- This wall closes the back of a grapple's rotator head and helps to carry the load between the head's two plates.
- Datum: the middle of the wall. The side walls' inner faces lie 217 mm to each side; base plate and top plate lie 105 mm below and above. All four are steel and are joined to it for good.
- Load: 40 kN sideways, from the lower plate to the upper one.
- A fitter must reach hose unions and bolts inside with a hand and a spanner.
- A removable hatch, 380 x 170 x 4 mm, covers the way in. Its four M12 bolts sit 168 mm to each side and 55 mm above and below the middle.
- Outdoors, in dust and rain; 300 needed a year.

Access and stiffness compete here. The opening is 280 x 130 mm, enough for a hand with a spanner, and the hatch still overlaps it by 50 mm at the ends and 20 mm above and below.

What remains beside the opening is a post 77 mm wide on each side. With 20 kN on each post over the opening's 130 mm height, the bending moment is 20 × 65 = 1,300 N m. In 12 mm plate the post's section modulus is 12 × 77² / 6 = 11,900 mm³, so about 110 MPa, which suits S355. The opening's corners have a radius of 30 mm, because the posts bend most there.

The plate is laser cut, 434 x 210 mm, to fill the space between its neighbours for welding. At 12 mm it also holds a full M12 thread, so the hatch bolts need no nuts inside.

The model, in build123d:

```python
"""Rear wall."""

import math
from typing import NamedTuple
from build123d import *

def tan(angle):
    return math.tan(math.radians(angle))


SIDES = (1, -1)
DOWN = (0, 0, -1)
WALL_H = 210
SIDE_WALL_X = 237
SIDE_WALL_T = 20
REAR_WALL_T = 12
HATCH_OPENING = (280, 130, 30)
HATCH_SCREWS = [(s * 168, t * 55) for s in SIDES for t in SIDES]


class Drilling(NamedTuple):
    at: tuple
    along: tuple
    d: float
    depth: float
    tap: float = 0
    tap_depth: float = 0
    pitch: float = 0
    sink: float = 0
    ream: bool = False


COARSE = {6: 1, 8: 1.25, 10: 1.5, 12: 1.75, 16: 2, 20: 2.5}
POINT = tan(31) / 2


def tapped(at, along, size, length, pitch=0):
    pitch = pitch or COARSE[size]
    return Drilling(at, along, {8: 6.8, 12: 10.2}.get(size, size - pitch), length + 3 * pitch, size, length, pitch)


def through(spots, t, size, tap=False, ream=False):
    """Holes from the top of a plate t thick."""
    if tap:
        return [tapped((*p, t), DOWN, size, t + 2 * COARSE[size]) for p in spots]
    return [Drilling((*p, t), DOWN, size, t + 1, ream=ream) for p in spots]


def drill(holes):
    for h in holes:
        shape = [(0, h.depth + h.d * POINT), (h.d, h.depth)]
        if h.tap:
            shape += [(h.d, h.tap_depth), (h.tap, h.tap_depth), (h.tap, 0)]
        else:
            shape += [(h.d, (h.sink - h.d) / 2), (h.sink, 0)] if h.sink else [(h.d, 0)]
        cut = Face(Wire.make_polygon([(d / 2, 0, z) for d, z in shape + [(0, 0)]]))
        revolve(Plane(h.at, z_dir=h.along) * cut, Axis(h.at, h.along), mode=Mode.SUBTRACT)


REAR_WALL_HOLES = through(HATCH_SCREWS, REAR_WALL_T, 12, tap=True)

with BuildPart() as wall:
    with BuildSketch():
        Rectangle(2 * (SIDE_WALL_X - SIDE_WALL_T), WALL_H)
        RectangleRounded(*HATCH_OPENING, mode=Mode.SUBTRACT)
    extrude(amount=REAR_WALL_T)
    drill(REAR_WALL_HOLES)

result = wall.part
```
